- Helps a motor raise a robot arm that turns on a horizontal shaft, from 35° below level to upright.
- Wanted: 1.5 to 2 N·m with the arm level, still some help when upright, and no torque at about 120°, where the lever is fitted.
- Seen from the lever's side, the sinking arm turns clockwise.
- Fixed end: a 3.3 mm hole, 11 mm deep, parallel to the shaft at 27.5 mm radius.
- Moving end: a 3.3 mm hole right through the 8 mm lever at the same radius. The faces with the holes are 34.5 mm apart.
- With the arm 31° down, the lever's hole is 21° clockwise of the fixed one.
- Room: between 41 and 66 mm diameter.
- The ends mustn't slip out if the piece is pushed along the shaft.
- 5 a year.

A torsion spring round the shaft fits the ring-shaped room. I bend it from 3.2 mm spring wire, and ask the designers of the two pieces that hold its ends to drill both holes out to 3.5 mm. Six turns at 54 mm mean diameter give 206,000 × 3.2⁴ / (64 × 54 × 6) = 1,042 N·mm per radian.

It is coiled 150° short of its turns at 31° down, so it goes slack at 119°. Were its ends held from turning, it would give 2.2 N·m level; upright, 0.5 N·m; at 35° down, 2.8 N·m, which bends the wire to about 870 MPa. The coil is left-handed, so the sinking arm winds it tighter. At 51 mm inside it clears the 41 mm core only while unloaded: the round legs can turn in their holes, so under load the coil shifts until it leans on the core. With 3 mm wire, a shift of about 5 mm would take about 11° of winding at each end and leave about 1.4 N·m level, short of the 1.5 wanted. Hence the thicker wire, and a plastic guide sleeve that I ask of the core's designer: 46 mm outside and 30 mm long, bonded onto the core against the face with the fixed hole, and greased. On it the coil shifts by 3 mm and loses 12° in all, and the 107° left give about 1.95 N·m level. Rubbing on the sleeve takes up to 0.25 N·m of that while the arm rises, which leaves 1.7; upright, it gives about 0.3 N·m. With 3 mm wire, even a closer sleeve would leave less than 1.5 N·m once the rubbing is taken off.

The 3.9 mm pitch leaves 0.7 mm between turns, so they don't rub. Both ends turn through a 5 mm bend to run parallel to the shaft, with 11 mm straight legs. Even with the coil pushed solid, each leg keeps at least 3 mm in its hole; the least is with the arm up, when the coil has fewer turns.

The model, in CadQuery:

```python
"""Lift spring. Left-handed: the sinking arm winds it tighter. Its origin is on the axis, level with the fixed leg's tip.
Drawn as wound with the arm 31° down; free, it has 5.58 turns of 58 mm mean diameter."""

from math import atan2, cos, pi, sin
import cadquery as cq

SPRING_WIRE = 3.2  # for 3.5 mm holes, and a 46 mm guide sleeve on the core
SPRING_R = 27
SPRING_TURNS = 6
SPRING_PITCH = 3.9
SPRING_BEND = 5
SPRING_LEGS = (11, 11)

z0 = SPRING_LEGS[0] + SPRING_BEND
z1 = z0 + SPRING_TURNS * SPRING_PITCH
coil = cq.Wire.makeHelix(SPRING_PITCH, z1 - z0, SPRING_R, center=cq.Vector(0, 0, z0), lefthand=True)

# Each bend turns from the coil's slope to the vertical
rise = atan2(SPRING_PITCH, 2 * pi * SPRING_R)
way = cq.Vector(0, -cos(rise), sin(rise))
up = cq.Vector(0, 0, 1)
start = cq.Vector(SPRING_R, 0, z0)
end = cq.Vector(SPRING_R, 0, z1)
bend = cq.Vector(0, -SPRING_BEND * (1 - sin(rise)), SPRING_BEND * cos(rise))
knees = (start - bend, end + bend)
tips = (knees[0] - up * SPRING_LEGS[0], knees[1] + up * SPRING_LEGS[1])

path = cq.Wire.assembleEdges(
    [
        cq.Edge.makeLine(tips[0], knees[0]),
        cq.Edge.makeTangentArc(knees[0], up, start),
        *coil.Edges(),
        cq.Edge.makeTangentArc(end, way, knees[1]),
        cq.Edge.makeLine(knees[1], tips[1]),
    ]
)

result = (
    cq.Workplane("XY", origin=tips[0].toTuple())
    .circle(SPRING_WIRE / 2)
    .sweep(path, transition="transformed")
)
```
